Two small servo motors in a robot's wrist each drive a toothed belt, HTD 5M, 9 mm wide, at 1:1 to a pulley with 28 teeth. Design the pulley on the motor; we need 800 a year.

Measure from the motor's flange face. The shaft is 14 mm, has a 5 mm key and ends at 25 mm; its 19 mm shoulder ends at 4 mm. A mounting plate fills the first 4 mm round a 50.3 mm opening, in which the motor's spigot stands 3 mm high. The belt runs from 9.5 to 18.5 mm, and a cover leaves room up to 30 mm. The belt is slipped on from the outer end when the motor is already in place, and the far pulley guides the belt's outer edge.

Peak torque is 1.1 N m, reversing, at up to 5,300 rpm. The pulley must not creep along the shaft, and a fitter should be able to tighten it with the belt on. The space is closed and dry.

With 28 teeth at 5 mm pitch the pitch diameter is 44.6 mm, and the belt pulls only 1.1 / 0.0223 = 49 N. That is light work for 6061, which also adds little inertia to a small motor. The blank is turned, the 28 grooves are milled and the keyway broached, and the part is anodised.

The toothed rim is 43.4 mm across and runs from 9 to 19 mm, half a millimetre wider than the belt on each side. There is one flange, 50 mm across and 1.2 mm thick, on the motor side. A second would stop the belt from slipping on, and the far pulley guards that edge.

A 28 mm hub rests on the shaft's shoulder, 4 mm from the motor's face and 1 mm clear of the spigot, and ends at 26 mm, so the bore covers the shaft to its end. The key carries the torque. An M4 set screw at 22.2 mm, a quarter turn from the key, stops creep; it lies outside the teeth, where a hex key reaches it with the belt on.

The part in build123d (millimetres):

```python
"""Motor pulley; z runs from the motor's flange face out along the shaft."""

import math
from typing import NamedTuple
from build123d import *

X = Vector(1, 0, 0)
Y = Vector(0, 1, 0)
STOCK = 3  # the drilling tool starts this far outside a hole's mouth
PITCH = {3: 0.5, 4: 0.7, 5: 0.8, 6: 1, 8: 1.25, 10: 1.5, 12: 1.75}
KEYWAY = {10: (3, 1.4), 14: (5, 2.3), 19: (6, 2.8), 22: (8, 3.3), 45: (8, 3.3)}  # DIN 6885: width, depth in the hub


class Holes(NamedTuple):
    """Like holes that start at the points `at` and run against `up`: drill (through), blind, sink (flat floor), ream or tap (blind, or through)."""
    at: list
    up: Vector
    d: float
    depth: float
    kind: str = "drill"

    @property
    def drill(self):
        return round(self.d - PITCH[self.d] + 0.04, 1) if "tap" in self.kind else self.d - 0.2 * ("ream" in self.kind)

    @property
    def drilled(self):
        return self.depth + {"tap": 2.5 * PITCH.get(self.d, 0), "ream": 1.5}.get(self.kind, 0)


def polar(r, angle):
    return r * math.cos(math.radians(angle)), r * math.sin(math.radians(angle))


class Motor(NamedTuple):
    """AC servo motor; its own z runs the other way, from its flange face to the encoder."""
    size: float
    pilot: float
    spigot: float
    circle: float
    bolt: int
    flange: float
    shaft: int
    reach: float
    rotor: float
    ends: tuple
    cap: float
    sockets: tuple


MOTOR_60 = Motor(60, 50, 3, 70, 4, 6, 14, 25, 32, (58, 86, 104), 58, ((12, -12), (8, 12)))
BELT_PITCH = 5
PULLEY_TEETH = 28
BELT_WIDTH = 9
BELT_Z = 9.5
PULLEY_D, GROOVE, GROOVE_FLARE, TIP_R = PULLEY_TEETH * BELT_PITCH / math.pi - 1.14, (3.2, 2.2), 6, 0.5
PULLEY_Z = (BELT_Z - 0.5, 26)
PULLEY_FLANGE = (50, 1.2)


def turned(outline, on=Plane.XY, mode=Mode.ADD):
    """Revolves (radius, z) points about the normal of `on`."""
    with BuildSketch(Plane(on.origin, on.x_dir, -on.y_dir)) as section:
        with BuildLine():
            Polyline(*outline, close=True)
        make_face()
    revolve(section.sketch, Axis(on.origin, on.z_dir), mode=mode)


def block(xs, ys, zs, on=Plane.XY, mode=Mode.ADD):
    with Locations(on), Locations((min(xs), min(ys), min(zs))):
        Box(*(abs(b - a) for a, b in (xs, ys, zs)), align=Align.MIN, mode=mode)


def upward(sketch):
    face = sketch.face()
    return face if face.normal_at().Z > 0 else -face


def drill(*patterns):
    """Threads are plain, at the major diameter; blind holes end in the drill's point."""
    for h in patterns:
        r, core = h.d / 2, h.drill / 2
        if h.kind in ("tap", "ream"):
            end = [(r, -h.depth), (core, -h.depth), (core, -h.drilled), (0, -h.drilled - 0.6 * core)]
        elif h.kind == "blind":
            end = [(r, -h.depth), (0, -h.depth - 0.6 * r)]
        else:
            end = [(r, -h.depth - 2 * (h.kind != "sink")), (0, -h.depth - 2 * (h.kind != "sink"))]
        with BuildPart() as tool:
            turned([(0, STOCK), (r, STOCK), *end])
        with Locations(*[Plane(p, z_dir=h.up) for p in h.at]):
            add(tool.part, mode=Mode.SUBTRACT)


def broken(section, edge=0.5):
    """Chamfers the outer corners of a counter-clockwise (radius, z) outline; a third number gives a corner its own size."""
    out = []
    for a, b, c in zip(section[-1:] + section[:-1], section, section[1:] + section[:1]):
        p, size = Vector(b[:2]), b[2] if len(b) > 2 else edge
        before, after = (Vector(a[:2]) - p).normalized(), (Vector(c[:2]) - p).normalized()
        square = b[0] > 0 and size and after.cross(before).Z > 0.99
        out += [(round(q.X, 4), round(q.Y, 4)) for q in ((p + before * size, p + after * size) if square else (p,))]
    return out


def keyway(diameter, z0, z1):
    width, depth = KEYWAY[diameter]
    block((0, diameter / 2 + depth), (-width / 2, width / 2), (z0, z1), mode=Mode.SUBTRACT)


def set_screw_hole(size, z, hub, shaft):
    return Holes([Vector(0, hub / 2, z)], Y, size, (hub - shaft) / 2, "tap through")


PULLEY_HUB = 28
PULLEY_R = round(PULLEY_D / 2, 2)
RIM_R = PULLEY_FLANGE[0] / 2
TEETH_Z = (PULLEY_Z[0], PULLEY_Z[0] + BELT_WIDTH + 1)
MOTOR_HUB_Z = MOTOR_60.spigot + 1
MOTOR_PULLEY = broken([(MOTOR_60.shaft / 2, MOTOR_HUB_Z), (PULLEY_HUB / 2, MOTOR_HUB_Z), (PULLEY_HUB / 2, TEETH_Z[0] - PULLEY_FLANGE[1]),
                       (RIM_R, TEETH_Z[0] - PULLEY_FLANGE[1]), (RIM_R, TEETH_Z[0]), (PULLEY_R, TEETH_Z[0]), (PULLEY_R, TEETH_Z[1]), (PULLEY_HUB / 2, TEETH_Z[1]),
                       (PULLEY_HUB / 2, PULLEY_Z[1]), (MOTOR_60.shaft / 2, PULLEY_Z[1])], 0.3)
PULLEY_SET_SCREW = set_screw_hole(4, 22.2, PULLEY_HUB, MOTOR_60.shaft)


def groove_flank():
    """One side of an HTD 5M groove on +x: the root's centre, the flank's two ends, the tip's centre, and where the tip runs into the rim."""
    root, out, side = Vector(PULLEY_R - GROOVE[1] + GROOVE[0] / 2, 0), Vector(polar(1, GROOVE_FLARE)), Vector(polar(1, GROOVE_FLARE + 90))
    start = root + side * (GROOVE[0] / 2 + TIP_R)
    tip = start + out * (math.sqrt((PULLEY_R - TIP_R) ** 2 - start.dot(side) ** 2) - start.dot(out))
    return root, root + side * GROOVE[0] / 2, tip - side * TIP_R, tip, tip.normalized() * PULLEY_R


def pulley(section, shaft, *holes):
    root, low, high, _, rim = groove_flank()
    over = lambda p: Vector(p.X, -p.Y)
    with BuildSketch() as groove:
        with BuildLine():
            ThreePointArc(over(low), root - X * GROOVE[0] / 2, low)
            for flip, turn in ((Vector, 1), (over, -1)):
                Line(flip(low), flip(high))
                RadiusArc(flip(high), flip(rim), -turn * TIP_R)
            Polyline(rim, rim + X, over(rim) + X, over(rim))
        make_face()
    with BuildPart() as wheel:
        turned(section)
        with BuildSketch(Plane.XY.offset(TEETH_Z[0])) as teeth:
            with PolarLocations(0, PULLEY_TEETH):
                add(upward(groove.sketch))
        extrude(teeth.sketch, TEETH_Z[1] - TEETH_Z[0], mode=Mode.SUBTRACT)
        keyway(shaft, 0, PULLEY_Z[1])
        drill(*holes)
    return wheel.part


result = pulley(MOTOR_PULLEY, MOTOR_60.shaft, PULLEY_SET_SCREW)
```
